This plate is the floor between a shelf robot's electronics and its load. Datum: floor level midway between the drive wheels, x right, y forward, in mm. 3,000 a year.

- Top face at z 250.
- Posts below: (±78, 101) with 9.8 spigots, (±140, -104) with M6 threads.
- Two uprights, 30 wide, at x ±70, rear faces at y 156, M5 threads at z 269 and 285. Loaded shelves press them rearward with 300 N in all.
- M4 screws from above: (±60, -92), (±60, 28), (±100, -162), (±157, -66), (±157, 72).
- Each side, on a face at x ±176: a 12 mm panel fitting at y 22, z 230, and an M4 screw at y 0, z 234.
- Snap-in couplings at y 133: x -32 (17.2 × 10.2), 0 (18.2 × 16.2), 32 (13.2 × 10.2).
- Spilt drink must not pass through.
- Covers leave an oval of power 2.7, ±186 wide, y -205 to 215.

One sheet can meet all these faces if it is bent three times: a flange up at the front for the uprights, and a tab down at each side for the panel fittings. I use 3.04 mm DC01 steel, laser-cut, bent and zinc plated, which needs no press tool at 3,000 a year.

The front flange is 176 mm wide and 48 mm high. The uprights' 300 N acts about 24 mm above the bend, which gives 7.2 N m and about 27 MPa, low for this steel.

The tabs are 46 mm wide and reach 33 mm down. The front posts get 10.2 mm holes that fit their spigots and locate the plate; the rear ones get 6.6 mm clearance holes.

All twelve M4 threads are self-clinching nuts in 5.4 mm holes, since nobody can hold a nut underneath once the plate is on. There are no hand holes or lightening holes: every opening is filled by a screw, nut, post, coupling or panel fitting, so the plate stays closed over the electronics.

The part in CadQuery (millimetres):

```python
"""Deck plate. x and y are measured from the datum; z = 0 is the plate's underside, 246.96 above the floor."""

import math
import cadquery as cq

PLAY = 0.2
HATCH_SCREW_Z = 234
HATCH_SEAT_X = 176
HATCH_PORT = (22, 230)
TUB_Y = -32
THICK = 3.04
CLINCH_HOLE = {3: 4.2, 4: 5.4}  # for self-clinching nuts M3 and M4
DECK_Z = 250
UPRIGHT_X = 70
UPRIGHT_Y = 156
PILOT = (9.8, 2.5)


def both(*spots):
    """Each spot and its mirror image in x."""
    return [(side * x, *rest) for x, *rest in spots for side in (-1, 1)]


BAND_LUGS = ((100, -162), (157, -66))
SHELL_LUGS = ((157, 72),)
FRONT_POSTS, REAR_POSTS = both((78, 101)), both((140, -104))
DECK_SCREWS = both((60, TUB_Y - 60), (60, TUB_Y + 60))
DECK_FLANGE_HOLES = (22, 38)
BULKHEADS = {"Mast coupling": (-32, (14, 10)), "Ethernet coupling": (0, (15, 16)), "Shell coupling": (32, (10, 10))}  # through the deck plate: x, size
BULKHEAD_Y = 133
BULKHEAD_EAR = 1.5


def mirrored(half):
    """An outline from its right half, which is listed from the rear to the front."""
    return [*half, *((-x, *rest) for x, *rest in reversed(half))]


def flange(plane, height, width):
    """A bend and its flange. The plane's x points out of the plate, its y along the flange from the plate's inner face."""
    r, outer = THICK, 2 * THICK  # inside and outside radius of the bend
    s = math.sqrt(0.5)
    return (
        cq.Workplane(plane)
        .moveTo(0, -THICK)
        .threePointArc((outer * s, r - outer * s), (outer, r))
        .lineTo(outer, height)
        .lineTo(r, height)
        .lineTo(r, r)
        .threePointArc((r * s, r - r * s), (0, 0))
        .close()
        .extrude(width)
    )


# Closed over the electrics. A tab hangs at each side for a panel fitting and a screw.
side, front = HATCH_SEAT_X - 2 * THICK, UPRIGHT_Y - 2 * THICK  # where the bends start
tab = [(166, -12, 1.5), (side, -12), (side, 34), (166, 34, 1.5)]
half = [(92, -184, 30), (148, -138, 30), (166, -84, 30), *tab, (166, 90, 20), (130, 143, 15), (88, 143, 2), (88, front)]

plate = cq.Workplane("XY").polyline([corner[:2] for corner in mirrored(half)]).close().extrude(THICK)
for x, y, *radius in half:
    if radius:
        plate = (
            plate.edges("|Z")
            .filter(lambda e: math.hypot(abs(e.Center().x) - x, e.Center().y - y) < 1e-3)
            .fillet(radius[0])
        )

for x, (w, d) in BULKHEADS.values():
    plate = plate.cut(
        cq.Workplane("XY").center(x, BULKHEAD_Y).rect(w + 2 * BULKHEAD_EAR + PLAY, d + PLAY).extrude(THICK)
    )

for spots, d in (
    (FRONT_POSTS, PILOT[0] + 0.4),
    (REAR_POSTS, 6.6),
    (DECK_SCREWS + both(*BAND_LUGS, *SHELL_LUGS), CLINCH_HOLE[4]),
):
    plate = plate.cut(cq.Workplane("XY").pushPoints(spots).circle(d / 2).extrude(THICK))

# side tabs, bent down
side_tab = (
    flange(cq.Plane(origin=(side, -12, 0), xDir=(1, 0, 0), normal=(0, 1, 0)), 33 - THICK, 46)
    .faces("<Z")
    .edges("|X")
    .fillet(4)
)
underside = DECK_Z - THICK
for y, z, d in (
    (HATCH_PORT[0], HATCH_PORT[1] - underside, 12.2),
    (0, HATCH_SCREW_Z - underside, CLINCH_HOLE[4]),
):
    side_tab = side_tab.cut(cq.Workplane("YZ").center(y, z).circle(d / 2).extrude(HATCH_SEAT_X + 10))

# front flange, bent up
front_flange = (
    flange(cq.Plane(origin=(-88, front, THICK), xDir=(0, 1, 0), normal=(1, 0, 0)), 48 - THICK, 2 * 88)
    .faces(">Z")
    .edges("|Y")
    .fillet(5)
)
front_flange = front_flange.cut(
    cq.Workplane("XZ")
    .pushPoints(both(*((UPRIGHT_X, h) for h in DECK_FLANGE_HOLES)))
    .circle(5.5 / 2)
    .extrude(-(UPRIGHT_Y + 10))
)

result = plate.union(side_tab).union(side_tab.mirror("YZ")).union(front_flange)
```
